The last gear in a small robot's wheel drive turns the axle at 60 rpm and passes up to 0.15 N m. Take the gearbox's middle plane on the axle as datum: the case's walls stand 7.5 mm to either side. An acetal pinion of 12 teeth, module 0.8, shifted by +0.3, runs 21.6 mm away and has teeth from 1.5 to 7.2 mm on one side; the reduction is 3.5 to 1. A 7 mm worm lies across the middle plane, reaches 3.5 mm to each side and passes within the gear's outline. The axle is 3.95 mm, knurled, with a collar 5 mm across and 1 mm thick. In half of the drives it leaves on the pinion's side, in the other half opposite. Make 200,000 a year.

A ratio of 3.5 on a 12-tooth pinion means 42 teeth. They are shifted by −0.3, which offsets the pinion's shift and keeps the centres at 21.6 mm. PA6 runs against the acetal pinion as an unlike pair and is moulded to shape.

The worm decides where the teeth go. They lie from 4.5 to 7.0 mm on the pinion's side, 1 mm clear of the worm, and still 0.7 mm clear when the gear floats over by 0.3 mm. At full torque they carry 0.15 / 0.0168 = 9 N on 2.5 mm of width, about 12 MPa.

So narrow a gear would tilt, so the hub is 14.4 mm long and takes the side thrust on the case's walls. The 3.9 mm bore grips the knurl. Each end has a socket 5.2 mm wide and 1.1 mm deep for the axle's collar, so one gear serves both hands of drive.

CAD program (CadQuery, mm):

```python
"""Final gear. Its long hub takes the thrust between the case's walls; the axle's collar sinks into either end"""

import math
import cadquery as cq

GAP = 0.2
CASE_W = 18
CASE_WALL = 1.5
BUSH_BORE = 4
AXLE_D = BUSH_BORE - 0.05
AXLE_COLLAR_D = 5
AXLE_COLLAR_T = 1
GEAR_TEETH = 42
DRIVE_MODULE, FINE_MODULE, SHIFT, BACKLASH = 0.8, 0.5, 0.3, 0.1
WORM_PITCH_D = 6
GEAR_PLAY = 0.3
GEAR_HALF = CASE_W / 2 - CASE_WALL - GEAR_PLAY
GEAR_SEAT = GEAR_HALF - AXLE_COLLAR_T - 0.1  # where the final gear meets the axle's collar
SIDES = (1, -1)
SECTION = "XZ"  # revolved sections are drawn as radius and height


def polar(r, angle):
    return r * math.cos(math.radians(angle)), r * math.sin(math.radians(angle))


def teeth(plane, count, module, shift=0):
    """Involute teeth of 20 degrees, one of them on +x."""
    pitch, pressure = count * module / 2, math.radians(20)
    base, tip, root = pitch * math.cos(pressure), pitch + module * (1 + shift), pitch - module * (1.25 - shift)
    involute = lambda a: math.tan(a) - a
    thick = module * (math.pi / 2 + 2 * shift * math.tan(pressure)) - BACKLASH / 2
    half = lambda r: math.degrees(thick / (2 * pitch) + involute(pressure) - involute(math.acos(min(base / r, 1))))
    low = max(base, root)
    mid = (low + tip) / 2
    outline = plane.moveTo(*polar(root, half(low) - 360 / count))
    for k in range(count):
        a = 360 * k / count
        outline = outline.lineTo(*polar(root, a - half(low)))
        if low > root:
            outline = outline.lineTo(*polar(low, a - half(low)))
        outline = (
            outline.threePointArc(polar(mid, a - half(mid)), polar(tip, a - half(tip)))
            .lineTo(*polar(tip, a + half(tip)))
            .threePointArc(polar(mid, a + half(mid)), polar(low, a + half(low)))
        )
        if low > root:
            outline = outline.lineTo(*polar(root, a + half(low)))
    return outline.close()


def turned(*corners):
    """A section of radius and height, revolved about z."""
    return cq.Workplane(SECTION).polyline(corners).close().revolve(360, (0, 0), (0, 1))


WORM_D = WORM_PITCH_D + 2 * FINE_MODULE

face = WORM_D / 2 + GEAR_PLAY + 0.7
base_plane = cq.Workplane("XY", origin=(0, 0, face))
part = teeth(base_plane, GEAR_TEETH, DRIVE_MODULE, -SHIFT).extrude(GEAR_HALF - GAP - face)
part = part.cut(cq.Workplane("XY", origin=(0, 0, face)).circle(26 / 2).circle(9 / 2).extrude(1))
part = part.union(
    turned((0, -GEAR_HALF), (3.6, -GEAR_HALF), (3.85, face + 1), (3.85, GEAR_HALF), (0, GEAR_HALF))
)

collar_r = (AXLE_COLLAR_D + GAP) / 2
bore_r = (AXLE_D - 0.05) / 2
for side in SIDES:
    # the collar's recess, then the axle's hole with its lead-in
    part = part.cut(
        turned(
            (0, side * GEAR_HALF),
            (collar_r, side * GEAR_HALF),
            (collar_r, side * GEAR_SEAT),
            (bore_r + 0.3, side * GEAR_SEAT),
            (bore_r, side * (GEAR_SEAT - 0.3)),
            (bore_r, 0),
            (0, 0),
        )
    )

result = part
```
